An insulating sheet stands between two 10 kV coils of a transformer. Each of its four corners needs a small support on the earthed steel frame.

- Foot: an M8 steel stud stands 16 mm out of a nut, on whose face the support rests. The nut can be locked against it.
- The sheet is 3 mm thick. Its edge runs square to the stud's axis, 48 mm from the nut's face.
- Beside the support, the sheet has a tongue that begins 9.5 mm from the stud's axis and runs on toward the frame.
- The nearest winding disc is 69 mm to the side of the stud's axis and 113 mm beyond the nut's face. Bare earthed metal needs nearly 120 mm of air to it.
- Load: the sheet's weight, under 20 N in all, and a 100 Hz hum.
- Warm, dusty air beside windings at up to 165 °C.
- Annual quantity: 2,400.

A steel post of this size would bring earth within about 82 mm of the winding. The post is therefore pultruded glass-fibre rod, ordered for 200 °C, and the only metal in it is the stud at its foot.

Rod of 16 mm diameter needs only its edges chamfered outside and passes the sheet's tongue with 1.5 mm to spare. It is 60 mm long: 48 mm up to the sheet's edge, and 12 mm of slit that takes the corner.

The slit is 4 mm wide for a 3 mm sheet. That lets the sheet drop in easily and leaves room for a little silicone against buzzing. A prong 6 mm thick remains on each side.

The M8 thread is 20 mm deep for 16 mm of stud, so the post can be turned until its slit lines up with the sheet, and the nut then locks it. Between the drilled hole and the slit, 22 mm of rod stays solid. The lathe drills and taps; one milling cut makes the slit.

The part in OpenSCAD (millimetres):

```openscad
// Barrier post.

$fn = 96;

TAP_DRILL = [[4, 3.3], [6, 5], [8, 6.8], [10, 8.5]];
DRILL_POINT = 0.3;  // of the diameter, at 118 degrees
SHEET_T = 3;
POST_D = 16;
POST_L = 60;
POST_SLIT = 12;
POST_SLIT_W = SHEET_T + 1;
POST_THREAD = 20;
POST_DRILL = 24;
POST_CHAMFER = 1;
eps = 0.01;

// The room of a blind metric thread from z = 0 upward, with its core hole and the drill's point.
module tapped_hole(d, thread, depth) {
    core_d = lookup(d, TAP_DRILL);
    core = core_d / 2;
    rotate_extrude()
        polygon([
            [0, -eps], [d / 2, -eps], [d / 2, thread], [core, thread],
            [core, depth], [0, depth + DRILL_POINT * core_d]
        ]);
}

// A cylinder from z = 0 upward, chamfered at both ends.
module chamfered_cylinder(d, h, c) {
    r = d / 2;
    rotate_extrude()
        polygon([
            [0, 0], [r - c, 0], [r, c],
            [r, h - c], [r - c, h], [0, h]
        ]);
}

difference() {
    chamfered_cylinder(POST_D, POST_L, POST_CHAMFER);
    tapped_hole(8, POST_THREAD, POST_DRILL);
    translate([-POST_SLIT_W / 2, -POST_D / 2 - eps, POST_L - POST_SLIT])
        cube([POST_SLIT_W, POST_D + 2 * eps, POST_SLIT + eps]);
}
```
